Each side of a robot's wrist has a belt room closed by an oval cast cover, and this gasket keeps dust and splashing water out of the joint and must withstand traces of grease. The cover's outline is two arcs of 117 and 92 mm radius with centres 325 mm apart, joined by tangents, on a flat rim about 15 mm wide; from the larger arc's centre, with x toward the smaller, six M5 screws pass at (−71, ±84), (130, ±98) and (335, ±82) mm. The cover is taken off for belt work, and 400 gaskets are needed a year.

The joint is flat, unpressurised and opened now and then, so a loose flat gasket does the job and is cheap to replace. NBR stands up to grease. It is laser-cut from sheet, which needs no tool for a shape over half a metre long.

The outline follows the cover, and the band is 16 mm wide, so it backs the whole rim. A single closed loop has no butt joint to leak. Six 5.5 mm holes let the screws through and hold the gasket in place during fitting. The narrowest rubber beside a hole is about 4 mm, at the small arc.

At 1.5 mm thick it can be squeezed to 1.25 mm, enough to take up small unevenness between screws that stand up to about 240 mm apart along the rim. Outline and holes are symmetrical about the long axis, so the same gasket fits either side.

CAD program (build123d, mm):

```python
"""Wrist gasket."""

import math
from build123d import *

CLEARANCE = {3: 3.4, 4: 4.5, 5: 5.5, 6: 6.6, 8: 9, 10: 11, 12: 13.5, 16: 17.5}  # ISO 273 medium


def polar(radius, angle):
    return radius * math.cos(math.radians(angle)), radius * math.sin(math.radians(angle))


def inset(corners, by):
    return tuple((u, v, r - by) for u, v, r in corners)


GASKET = 1.5
CHEEK = ((0, 0, 121), (325, 0, 96))
COVER = inset(CHEEK, 4)
COVER_RIM = 16
COVER_SCREWS = [polar(110, 130), polar(110, -130), (130, 98), (130, -98), (335, 82), (335, -82)]


def tangents(corners):
    """For each circle (u, v, r) of a counter-clockwise outline, the outward angles where it begins and ends; r < 0 is hollow."""
    leaving = [math.atan2(b[1] - a[1], b[0] - a[0]) - math.acos(round((a[2] - b[2]) / math.dist(a[:2], b[:2]), 11)) for a, b in zip(corners, corners[1:] + corners[:1])]
    return list(zip(leaving[-1:] + leaving[:-1], leaving))


def on_corner(corner, angle):
    return corner[0] + corner[2] * math.cos(angle), corner[1] + corner[2] * math.sin(angle)


def sweep_of(corner, begin, end):
    return (end - begin) % math.tau if corner[2] >= 0 else -((begin - end) % math.tau)


def outline(corners):
    """Arcs on the corner circles, joined by their tangents."""
    if len(corners) == 1:
        return Wire.make_circle(corners[0][2], Plane((*corners[0][:2], 0)))
    edges, angles = [], tangents(corners)
    for corner, following, (begin, end) in zip(corners, corners[1:] + corners[:1], angles):
        if corner[2]:
            edges.append(Edge.make_three_point_arc(*(on_corner(corner, begin + sweep_of(corner, begin, end) * t) for t in (0, 0.5, 1))))
        if math.dist(on_corner(corner, end), on_corner(following, end)) > 1e-6:
            edges.append(Edge.make_line(on_corner(corner, end), on_corner(following, end)))
    return Wire(edges)


def sketch(corners, on=Plane.XY):
    return on * Face(outline(corners))


def plate(corners, thickness, holes=(), windows=()):
    """Flat sheet with round holes (u, v, d) and windows."""
    with BuildPart() as piece:
        with BuildSketch():
            add(sketch(corners))
            for u, v, d in holes:
                with Locations((u, v)):
                    Circle(d / 2, mode=Mode.SUBTRACT)
            for window in windows:
                add(sketch(window), mode=Mode.SUBTRACT)
        extrude(amount=thickness)
    return piece.part


def drilled(points, m):
    return [(u, v, CLEARANCE[m]) for u, v in points]


WRIST_GASKET = (COVER, GASKET, drilled(COVER_SCREWS, 5), [inset(COVER, COVER_RIM)])

result = plate(*WRIST_GASKET)
```
